On the shaft of a small servo motor, 1 mm thick with a knurl 1.03 across, sits the pinion that drives the first gear wheel: 31 teeth, module 0.3, 20 degrees, profile shift -0.7, on a parallel axis 5.7 mm away, to be turned 4.43 times slower than the motor. Measured from the deck that the shaft comes through, the wheel's teeth lie from 0.15 to 1.10 mm, the shaft ends at 1.95 and another wheel passes at 2.2. The motor reaches 15,000 rpm in both directions and 1.8 mN m at stall, the wheel is lowered into mesh from above, and 30,000 are needed a year.

A ratio of 4.43 against 31 teeth means 7 teeth. So few would be undercut, so the profile is shifted outwards by 0.6. Full teeth would then measure 3.06 mm over the tips, but their flanks meet in a point at 3.00, so the tips are cut back to 2.94, which leaves them 0.07 wide. The root is 1.71.

That leaves only 0.35 mm of wall round a 1 mm bore pressed onto a knurl. Plastic would creep and let go, so it is free-cutting brass, turned and drilled from bar and then hobbed on its bore. The bore may come out up to 0.02 large, which still leaves at least 0.01 of grip.

At 1.3 mm long it spans the wheel's 0.95 face. A 0.3 chamfer on the upper tooth ends lets the wheel drop into mesh, and a small one in the bore starts it on the shaft. The tooth load is light: 1.8 mN m on a 0.99 base radius is 1.8 N.

CAD program (CadQuery, mm):

```python
"""Motor pinion. Pressed on the motor shaft; z = 0 is its lower end, 0.05 above the deck."""

from math import acos, cos, pi, radians, sin, tan
import cadquery as cq

LEAD_IN = 0.3
PRESSURE_ANGLE, BACKLASH = 20, 0.04  # backlash of a pair; the shifts of pinion and wheel give 0.02 more, as the wheel is acetal and grows with heat
MOTOR_PINION = (0.3, 7, 0.6, 2.94, 1.97, 1.71)
PINION_H = 1.3
PINION_BORE = 1
EDGE_BREAK = 0.1


def polar(r, angle):
    return r * cos(angle), r * sin(angle)


def tip_radius(gear):
    return gear[3] / 2


def root_radius(gear):
    return gear[5] / 2


def gear_outline(gear):
    """Involute spur teeth, one of them on +x; a full round root runs tangent into each two flanks."""
    module, teeth, shift, _, form_d, _ = gear
    pressure, pitch = radians(PRESSURE_ANGLE), 2 * pi / teeth
    base, root, tip = module * teeth / 2 * cos(pressure), root_radius(gear), tip_radius(gear)
    at_base = (pi / 2 + 2 * shift * tan(pressure) - BACKLASH / module / 2) / teeth + tan(pressure) - pressure
    start = max(base, form_d / 2)
    radii = [start + (tip - start) * share for share in (0, 0.03, 0.12, 0.35, 0.65, 1)]
    flank = [(r, at_base - tan(acos(base / r)) + acos(base / r)) for r in radii]
    foot = flank[0][1]
    lean = foot - acos(base / start)
    handle = (start * cos(pitch / 2 - foot) - root) / cos(pitch / 2 - lean) * 4 / 3
    outline = cq.Workplane("XY").moveTo(*polar(start, -foot))
    for k in range(teeth):
        middle = k * pitch
        left, right = cq.Vector(*polar(start, middle + foot)), cq.Vector(*polar(start, middle + pitch - foot))
        outline = (
            outline
            .spline([polar(r, middle - half) for r, half in flank[1:]], includeCurrent=True)
            .threePointArc(polar(tip, middle), polar(tip, middle + flank[-1][1]))
            .spline([polar(r, middle + half) for r, half in flank[-2::-1]], includeCurrent=True)
            .bezier([
                left,
                left - cq.Vector(*polar(handle, middle + lean)),
                right - cq.Vector(*polar(handle, middle + pitch - lean)),
                right,
            ])
        )
    return outline.close()


def end_chamfer(radius, top, size):
    """What a chamfer takes from the upper end of the teeth."""
    return (
        cq.Workplane("XZ")
        .polyline([(radius - size, top), (radius + size, top - 2 * size), (radius + size, top)])
        .close()
        .revolve(360, (0, 0), (0, 1))
    )


tooth_ends = end_chamfer(tip_radius(MOTOR_PINION), PINION_H, LEAD_IN)
bore = cq.Workplane("XY").circle(PINION_BORE / 2).extrude(PINION_H)
pinion = (
    gear_outline(MOTOR_PINION)
    .extrude(PINION_H)
    .cut(tooth_ends)
    .cut(bore)
    .faces("<Z")
    .edges("%CIRCLE")
    .edges(cq.selectors.RadiusNthSelector(0))
    .chamfer(EDGE_BREAK)
)

result = pinion
```
